A rail is needed under the left edge of a robot stand's deck. It fills the 400 mm between two 50 mm square posts and is welded to both, with its top against the deck, which is welded to it as well.

A block of air-tube connectors hangs from its underside on two M5 rivet nuts (hole 7). They lie on the rail's centreline, 81 and 129 mm from the rear post.

When the robot's head is pushed, the deck loads the rail with two opposite vertical forces of 280 N, 13 and 227 mm from the rear post. The stand is TIG welded and then wiped with alcohol in use. Quantity: 40 a year.

The two forces make a couple of 280 N × 0.214 m = 60 N m. Over a 400 mm span the end reactions are 150 N, and the largest bending moment is 150 × 0.173 = 26 N m. A 50 × 50 × 2 tube has a section modulus of 5700 mm³, so it sees about 5 MPa. That section also matches the posts' full width, which gives the welds a flush joint.

The tube is 304, sawn square to 400 mm, with two 7 mm holes drilled in a jig through the lower wall. Once both ends are welded to the posts the tube is closed. The two holes are still empty then and let the hot air out, so no separate vent hole is needed. The rivet nuts go in afterwards.

The model, in FreeCAD:

```python
"""Connector rail, drawn on end: z runs forward from the rear post, and the underside looks toward -y."""

import FreeCAD as App
import Part
from FreeCAD import Vector

PY = Vector(0, 1, 0)
BOTH = (-1, 1)

TUBE, TUBE_WALL, TUBE_R = 50, 2, 4
STAND_D = 500
SIDE_L = STAND_D - 2 * TUBE
RIVET_NUT = {3: (5, 6.5, 9, 5.5), 5: (7, 10, 12, 8), 8: (11, 12, 17, 8)}  # hole, head, length, thread
CONNECTOR_Y = 95
CONNECTOR_EARS = 48
CONNECTOR_RAIL_HOLES = [Vector(0, -TUBE / 2, SIDE_L / 2 - CONNECTOR_Y + s * CONNECTOR_EARS / 2) for s in BOTH]


def rounded_bar(width, radius, length):
    """A square bar centred on the z axis, with its long edges rounded."""
    bar = Part.makeBox(width, width, length, Vector(-width / 2, -width / 2, 0))
    return bar.makeFillet(radius, [e for e in bar.Edges if abs(e.Length - length) < 1e-6])


length = SIDE_L

tube = rounded_bar(TUBE, TUBE_R, length)
tube = tube.cut(rounded_bar(TUBE - 2 * TUBE_WALL, TUBE_R - TUBE_WALL, length))

# connector nuts, through the underside wall only
for at in CONNECTOR_RAIL_HOLES:
    tube = tube.cut(Part.makeCylinder(RIVET_NUT[5][0] / 2, 2 * TUBE_WALL, at, PY))

result = tube
Part.show(result)
```
